Under a small cast plate on a servo motor's housing, a seal must keep oily coolant out of a wiring well, to IP67. The plate has a recess 41.8 × 28.3 mm and 0.8 mm deep; its rim bears on the housing, so 0.8 mm is all the height there is once the screws are tight. From the recess's middle, four M3 screws pass through at X ±17.25, Y 6.5 and −10.5. The well below reaches ±18 by ±10, with a boss in each corner for its screw, whose sides toward the well lie 3.1 mm from the screw's axis. Beside the well, a cored slot about 40 mm long opens in the housing's face from Y 12.1 to 16.9. The plate's rim bridges it, and coolant gets in through the gap beside the plate. A receptacle with a 10 mm threaded body and two leads hangs down into the well at (0, 3.5). The motor is made 8,000 times a year.

NBR resists the oil in coolant, and a flat shape can be cut from sheet on a steel-rule die at very little tool cost.

The sheet is 1.0 mm thick, so the 0.8 mm recess squeezes it by 20%. Rubber keeps its volume and has to spread, so the outline is 41.3 × 27.8 mm, about 0.25 mm clear of the rim on each side, and the middle is open.

That opening is 24 × 20 mm. It lets the receptacle and its leads through and leaves 3.5 mm of rubber between it and each screw hole. Outside the well, a sealing strip lies on the housing. Except at the screws, it is at least 2.6 mm wide on three sides, but only 2.1 mm between the well and the slot, over which the rubber's edge hangs. The holes are 3.4 mm for the M3 screws, with 1.7 mm of rubber left to the outer edge, where the rubber is narrowest. The seal is narrowest between each hole and the well: coolant can come down past a screw, and only 1.4 mm of rubber lies on the boss there. Squeezed by 20%, NBR presses with several bar, against 0.1 bar under 1 m of water, so these narrow places still seal.

CAD program (OpenSCAD, mm):

```openscad
// Brake plate gasket. It lies inside the plate's rim.

$fn = 96;

CLEAR_3 = 3.4;
BRAKE_WELL = [24, 20];
GASKET_T = 1.0;
EARTHING_RIM = 1.1;
PLATE_SCREW_L = 17;
BRAKE_PLATE = [44, 30.5];
BRAKE_SCREW_W = 34.5;
BRAKE_SCREWS_OFF = 2;

function corners(width, length) =
    [for (c = [[-1, -1], [1, -1], [1, 1], [-1, 1]]) [c[0] * width / 2, c[1] * length / 2]];

BRAKE_PLATE_SCREWS = [for (c = corners(BRAKE_SCREW_W, PLATE_SCREW_L)) [c[0], c[1] - BRAKE_SCREWS_OFF]];

module rounded_rectangle(size, r) {
    offset(r = r)
        square([size[0] - 2 * r, size[1] - 2 * r], center = true);
}

// The first child is the outline, the second the opening.
module pierced_plate(thickness, screws, screw_d) {
    linear_extrude(height = thickness)
        difference() {
            children(0);
            children(1);
            for (p = screws)
                translate(p)
                    circle(d = screw_d);
        }
}

outline = [for (size = BRAKE_PLATE) size - 2 * EARTHING_RIM - 0.5];

pierced_plate(GASKET_T, BRAKE_PLATE_SCREWS, CLEAR_3) {
    rounded_rectangle(outline, 1.5);
    rounded_rectangle(BRAKE_WELL, 4);
}
```
